- Joins eight winding pins to six leads inside a stepper's rear housing, and holds the leads against a pull. Datum: motor axis, cable leaving toward +X.
- Pins: 1 mm, at x = ±1.5 and ±4.5, y = ±22.7.
- Support: posts at the eight corners of an octagon, 42.9 across flats inside and 44.7 outside, flats facing ±X and ±Y.
- Leads: three to each side, 1.3 over insulation, 0.75 bare. They lie flat on the board, side by side where they are tied with tape.
- Room: a bearing hub 27.4 across stands in the middle; housing 50.7 across inside, with four screw bosses at 45° to X that come in to radius 22.4. Only 1.05 mm is free below for solder joints.
- Current 1.6 A, or 2.2 A from a unipolar drive.
- 20,000 a year.

The hub fills the middle, so the board is a ring: 29 mm bore, and an octagon 43.6 across flats that rests on the posts. It is 0.8 mm FR4 with 35 µm copper on both faces, drilled, plated and routed. Two ears reach out over the pin rows, with 1.3 mm holes that let all four pins of a row enter together.

A 16 mm gap toward +X lets the leads come in from the cable without climbing over the board. Each group of three then follows the ring to its own 1.0 mm holes. These lie at radii 16.2, 18 and 19.8 and are staggered by 11°, so each lead has its own lane and joint.

Bare laminate would join none of the eight pins to a lead, so copper does it. The leads are soldered from below and the pins from above, so each hole is plated through to its drawn size and has a ring of copper 0.4 mm wide on both faces. That leaves 0.9 mm between the pads of a row. Tracks 1.2 mm wide, for 2.2 A, run on the upper face, under solder resist because leads lie across them. In each row, the pin nearest the cable goes to the hole at radius 18, the two middle pins together to the one at 19.8 (the centre tap), and the last pin to the one at 16.2.

At 45° on each side, between cable and joints, two notches leave a neck 3.9 mm wide, exactly three leads. Tape tied round leads and neck takes a pull before the solder does.

The part in FreeCAD (millimetres):

```python
"""Connection board."""

import math
import FreeCAD as App
import Part
from FreeCAD import Vector

POLES = 8
POLE_ANGLE = 360 / POLES
SIDES = (-1, 1)  # of the two rows of pins
TERMINALS = 4
TERMINAL_ROW = 22.7  # from the axis
TERMINAL_PITCH = 3
BOARD_AF = 43.6
BOARD_BORE = 29
BOARD_T = 0.8
BOARD_R = 0.6
BOARD_GAP = 16  # the leads come in here
EAR_EDGE = 1.6  # from a pin's middle
TERMINAL_PAD_HOLE = 1.3
LEAD_PAD_HOLE = 1.0
PAD_RING = 0.4  # of copper round each hole, on both faces; the holes are plated through to their drawn sizes
COPPER_T = 0.035
TRACK_W = 1.2  # for 2.2 A
LEAD_LANE = 18  # from the axis: the middle one of a phase's three leads
LEAD_PAD_SPREAD = 1.8
LEAD_PAD_ANGLE = 11
LACING_ANGLE = 45
LACING_NOTCH = 2.8
LEAD_D = 1.3
LACING_NECK = 3 * LEAD_D
Z_AXIS = Vector(0, 0, 1)


def turned(point, degrees):
    """A point of the XY plane, turned about the motor's axis."""
    c, s = math.cos(math.radians(degrees)), math.sin(math.radians(degrees))
    return (point[0] * c - point[1] * s, point[0] * s + point[1] * c)


TERMINAL_POINTS = {side: [(TERMINAL_PITCH * ((TERMINALS - 1) / 2 - k), side * TERMINAL_ROW) for k in range(TERMINALS)] for side in SIDES}
TERMINAL_SPAN = (TERMINALS - 1) * TERMINAL_PITCH
ALL_TERMINALS = [point for row in TERMINAL_POINTS.values() for point in row]
LEAD_PLACES = [(side, lane, 90 + step * LEAD_PAD_ANGLE) for side in SIDES for lane, step in ((0, -1), (1, 0), (-1, 1))]
LEAD_PADS = [turned((LEAD_LANE + lane * LEAD_PAD_SPREAD, 0), side * angle) for side, lane, angle in LEAD_PLACES]
TRACKS = list(zip(ALL_TERMINALS, [LEAD_PADS[k] for k in (0, 1, 1, 2, 3, 4, 4, 5)]))  # the two middle pins of a row share the centre tap


def board_blank():
    """An open ring, with an ear over each row of pins and a neck for each lacing."""
    corner_radius = BOARD_AF / 2 / math.cos(math.pi / POLES)
    corners = [Vector(*turned((corner_radius, 0), (k + 0.5) * POLE_ANGLE), 0) for k in range(POLES)]
    octagon = Part.Face(Part.makePolygon(corners + corners[:1])).extrude(Vector(0, 0, BOARD_T))
    ear_x, ear_y = TERMINAL_SPAN / 2 + EAR_EDGE, TERMINAL_ROW + EAR_EDGE
    ears = Part.makeBox(2 * ear_x, 2 * ear_y, BOARD_T, Vector(-ear_x, -ear_y, 0))
    cuts = [
        Part.makeCylinder(BOARD_BORE / 2, BOARD_T),
        Part.makeBox(BOARD_AF, BOARD_GAP, BOARD_T, Vector(0, -BOARD_GAP / 2, 0)),
    ]
    for side in SIDES:
        for way in (-1, 1):
            corner = Vector(LEAD_LANE + way * LACING_NECK - LACING_NECK / 2, -LACING_NOTCH / 2, 0)
            notch = Part.makeBox(LACING_NECK, LACING_NOTCH, BOARD_T, corner)
            notch.rotate(Vector(0, 0, 0), Z_AXIS, side * LACING_ANGLE)
            cuts.append(notch)
    blank = octagon.fuse(ears).removeSplitter()
    for tool in cuts:
        blank = blank.cut(tool)
    blank = blank.removeSplitter()
    upright = [e for e in blank.Edges if e.BoundBox.ZLength > BOARD_T / 2]
    return blank.makeFillet(BOARD_R, upright)


# The copper is drawn as one with the board; its tracks lie on the upper face, under solder resist
copper = []
holes = []
for points, hole in ((ALL_TERMINALS, TERMINAL_PAD_HOLE), (LEAD_PADS, LEAD_PAD_HOLE)):
    for x, y in points:
        copper.append(Part.makeCylinder(hole / 2 + PAD_RING, BOARD_T + 2 * COPPER_T, Vector(x, y, -COPPER_T)))
        holes.append(Part.makeCylinder(hole / 2, 3 * BOARD_T, Vector(x, y, -BOARD_T)))
for (x, y), (to_x, to_y) in TRACKS:
    track = Part.makeBox(math.hypot(to_x - x, to_y - y), TRACK_W, COPPER_T, Vector(0, -TRACK_W / 2, 0))
    track.Placement = App.Placement(Vector(x, y, BOARD_T), App.Rotation(Z_AXIS, math.degrees(math.atan2(to_y - y, to_x - x)))) * track.Placement
    copper.append(track)

board = board_blank()
for piece in copper:
    board = board.fuse(piece).removeSplitter()
for hole in holes:
    board = board.cut(hole)

result = board.removeSplitter()
Part.show(result)
```
